- This side beam carries one rail of a sliding deck, which runs out ahead of a tower. 150 a year.
- Datum: y back from the tower's front, z up from the bench.
- Inner face:
  - rail, 9 mm wide, y -208 to 287, z 51; M3 screws enter 5 mm at y -180.5, -60.5, 39.5, 139.5, 259.5
  - axle bearing, 16 x 5 mm, flush, at y 283, z 24
  - belt idler at y -154, z 25.25, on a flush slider, 44 x 16 x 4 mm, centred at y -170.5, z 28.25, with 4 mm of run; M3 screws clamp it at (-186.5, 27.25) and (-176.5, 27.25), and one at (-198, 36.75) holds the lug of the screw that draws it
  - M3 screws of the stops: (-208.5, 60.5), (291, 46.5), (291, 55.5)
- Outer face: a liner, M3 at z 68, y 26, 116, 206.
- Below: a base plate, top at z 10, with M4 screws at y 26, 116, 218.
- Loads: 288 N down on the rail at y 116 in a crash. If a user leans on the deck, the machine tips over its front feet (y 14) and should land on the beams' noses after about 4 degrees, 87 N each.

One piece must hold rail, bearing and idler in line, so the beam is milled from 10 mm 6061-T6 and anodised.

- **Nose:** it reaches about 216 mm ahead of the tower. Its lower corner lies 14 mm above the bench, which gives the 4 degrees. Landing there bends it at the tower with 87 x 199 = 17,300 N mm. A 5 mm web 67 mm high would see only 17,300/(5 x 67²/6) = 4.6 MPa.
- **Pockets:** strength is ample, so six pockets, 5 mm deep, take about 0.1 kg off the part that hangs ahead of the feet. The 5 mm left is the full length of the rail screws' thread. Behind the idler's bed two pockets leave only 1 mm, in three patches no more than 12 mm long and 6.5 mm high; the metal round them carries the load. Corner radii of 3.5 mm suit a 6 mm cutter.
- **Bearing:** a 15.99 mm seat, 5 mm deep, grips the outer ring against a shoulder with a 14 mm bore.
- **Idler:** a bed 4 mm deep and 48.4 mm long sinks the slider flush and leaves its run.
- **Foot:** three M4 threads, 14 mm deep, in the lower edge.

CAD program (FreeCAD, mm):

```python
"""Left beam. x runs back from the tower's front and y up from the bench (the brief's y and z). The inner face lies on z = 0, the outer one on z = -10."""

import math
import FreeCAD as App
import Part
from FreeCAD import Vector

CLEAR = {3: 3.4, 4: 4.5, 5: 5.5}
DEPTH = 232
FOOT_H = 5
BASE_T = 5
MID_Y = DEPTH / 2
BASE_Z = FOOT_H + BASE_T
BEAM_T = 10
POCKET_DEPTH = 5
BEAM_OUTLINE = [(-218, 77), (-199, 14), (-8, FOOT_H), (0, BASE_Z), (DEPTH, BASE_Z), (DEPTH + 8, FOOT_H), (312, FOOT_H), (319, 77)]
POCKET_Z = 71
BEAM_POCKETS = [((-189, -208), [(-199, 30), (-191, 30)]), ((-163, -183), [(-186, 33), (-168, 38), (-149, 33)]),
                ((-109, -157), [(-133, 10)]), ((-85, -103), [(-124, 17), (-65, 14)]),
                ((-31, -79), [(-55, 6)]), ((-5, -25), [(-46, 14), (-5, 14)])]  # ends of the top edge, lower corners
BEAM_SCREWS = (26, MID_Y, DEPTH - 14)
LINER_SCREWS = [(MID_Y + y, 68) for y in (-90, 0, 90)]
BEAM_HOLE = (-11, 65)
MGN9H_PITCH, MGN9H_LENGTH = 20, 39.9
STOP_L = 8
STOP_SCREWS = (-4.5, 4.5)
PULLEY_D = 12.2
IDLER_D = 9.7
IDLER_RISE = (PULLEY_D - IDLER_D) / 2  # keeps the belt's upper run level
SLOT_RUN = 4
TENSIONER_L, TENSIONER_W, TENSIONER_T, TENSIONER_AT, TENSIONER_SCREWS = 44, 16, 4, (-16.5, 3), (-32.5, -22.5)  # from the idler's axis
DRAW_Y = 6.5
CLAMP_Y = 2
LUG_X = -44
LUG_HOLES = 5
BEARING_W = 5
SHOULDER_D = 14
BEARING_SEAT = 15.99
DECK_Y = -108
Y_RAIL_L, Y_RAIL_NOSE, Y_RAIL_Z, Y_BLOCKS, Y_BELT_Z, Y_IDLER = 495, -208, 51, 140, 24, -154
BRACKET_SCREW = (-10.5, 9.5)
Y_RAIL, Y_FRONT_STOP, Y_REAR_STOP = Y_RAIL_NOSE + Y_RAIL_L / 2, DECK_Y - (Y_BLOCKS + MGN9H_LENGTH) / 2, Y_RAIL_NOSE + Y_RAIL_L
Y_RAIL_SCREWS = [(Y_RAIL + k * MGN9H_PITCH, Y_RAIL_Z) for k in (-11, -5, 0, 5, 11)]
Y_STOP_SCREWS = [(Y_REAR_STOP + STOP_L / 2, Y_RAIL_Z + z) for z in STOP_SCREWS]
Y_BRACKET_SCREW = (Y_FRONT_STOP + BRACKET_SCREW[0], Y_RAIL_Z + BRACKET_SCREW[1])
Y_DRIVE = 283


def rounded_prism(points, radius, z, height):
    """A polygon with rounded corners, extruded upwards from height z."""
    corners = [Vector(x, y, z) for x, y in points]
    arcs = []
    for i, corner in enumerate(corners):
        a = (corners[i - 1] - corner).normalize()
        b = (corners[(i + 1) % len(corners)] - corner).normalize()
        half = a.getAngle(b) / 2
        run = radius / math.tan(half)
        middle = corner + (a + b).normalize() * (radius / math.sin(half) - radius)
        arcs.append((corner + a * run, middle, corner + b * run))
    edges = []
    for i, (start, middle, end) in enumerate(arcs):
        edges.append(Part.LineSegment(arcs[i - 1][2], start).toShape())
        edges.append(Part.Arc(start, middle, end).toShape())
    return Part.Face(Part.Wire(edges)).extrude(Vector(0, 0, height))


def drill(points, d, depth=BEAM_T + 1):
    """Holes from the inner face, through the beam if no depth is given; a thread is drawn at its major diameter."""
    return [Part.makeCylinder(d / 2, depth + 1, Vector(x, y, -depth)) for x, y in points]


def tensioner_bed(x, y):
    """A tensioner's bed and threads in the inner face; x and y give the idler's axis."""
    length, width = TENSIONER_L + SLOT_RUN + 0.4, TENSIONER_W + 0.4
    left, low = x + TENSIONER_AT[0] - length / 2, y + TENSIONER_AT[1] - width / 2
    corners = [(left, low), (left + length, low), (left + length, low + width), (left, low + width)]
    bed = rounded_prism(corners, 4.2, -TENSIONER_T, TENSIONER_T)
    screws = [(x + sx, y + CLAMP_Y) for sx in TENSIONER_SCREWS] + [(x + LUG_X, y + DRAW_Y + LUG_HOLES)]
    return [bed] + drill(screws, 3)


beam = rounded_prism(BEAM_OUTLINE, 7, -BEAM_T, BEAM_T)

pockets = [rounded_prism([(y, POCKET_Z) for y in top] + lower, 3.5, -BEAM_T, POCKET_DEPTH) for top, lower in BEAM_POCKETS]
beam = beam.cut(pockets)

beam = beam.cut(drill([*Y_RAIL_SCREWS, *Y_STOP_SCREWS, Y_BRACKET_SCREW, *LINER_SCREWS], 3))
for tool in tensioner_bed(Y_IDLER, Y_BELT_Z + IDLER_RISE):
    beam = beam.cut(tool)
beam = beam.cut(drill([BEAM_HOLE], CLEAR[4]))
beam = beam.cut([Part.makeCylinder(2, 14, Vector(y, BASE_Z, -BEAM_T / 2), Vector(0, 1, 0)) for y in BEAM_SCREWS])
beam = beam.cut(drill([(Y_DRIVE, Y_BELT_Z)], BEARING_SEAT, BEARING_W))
beam = beam.cut(drill([(Y_DRIVE, Y_BELT_Z)], SHOULDER_D))

result = beam.removeSplitter()
Part.show(result)
```
